At the elbow of a television mount one arm lies midway between two others, above and below it. An 8 mm bolt passes through all three. This part carries the bolt's bearings and takes the bending between the arms.

Heights from the middle arm's centre:
- the middle arm is a steel box tube, 28.6 mm high with 1.5 mm walls; its holes will be cut to suit this part, which must be fixed in it rigidly;
- the outer arms' near faces are 34.0 mm up and down;
- a plastic bearing enters each end of this part, needs a 10.1 mm bore and puts a 1.8 mm flange between the end and the outer arm;
- each bearing also has a skirt round this part, 15.4 mm inside, which stops 2.7 mm short of the middle arm.

The outer arms push sideways in opposite directions with up to 1,200 N each, at 48.3 mm. No yielding. Dry rooms. 200,000 a year.

Each push acts 34 mm from the middle arm's face, so this piece is bent there by 1,200 x 34 = 41 N m. The bolt inside helps, but I size the sleeve without it.

With a 10.1 mm bore, an outside diameter of 12.7 mm gives a section modulus of 121 mm³ and a stress of 338 MPa. S355 yields at 355, so the margin is small; the bolt's share adds to it. The 12.7 mm also leaves more than 1 mm inside the bearing skirts.

The length is the space between the outer arms less two flanges: 68.0 - 3.6 = 64.4 mm. The bearings seat on the ends, so these are sawn square.

It is plain drawn tube, pushed through the arm and MIG welded to both walls from outside, where a torch can reach. S355 welds well. It is coated together with the arm, with the bearing seats masked.

The model, in FreeCAD:

```python
"""Elbow sleeve. Passes through the middle arm, and is welded to both its walls from outside.
z = 0 is its lower end, 32.2 mm below the middle arm's centre."""

import FreeCAD as App
import Part
from FreeCAD import Vector

ARM_H = 28.575
ARM_Z = 48.3
SLEEVE_D = 12.7
SLEEVE_BORE = 10.1
SPACER_WALL = 1.8
ELBOW_SPACER_L = ARM_Z - ARM_H
ELBOW_SLEEVE_L = ARM_H + 2 * (ELBOW_SPACER_L - SPACER_WALL)
outside = SLEEVE_D
bore = SLEEVE_BORE
length = ELBOW_SLEEVE_L

result = Part.makeCylinder(outside / 2, length).cut(Part.makeCylinder(bore / 2, length))
Part.show(result)
```
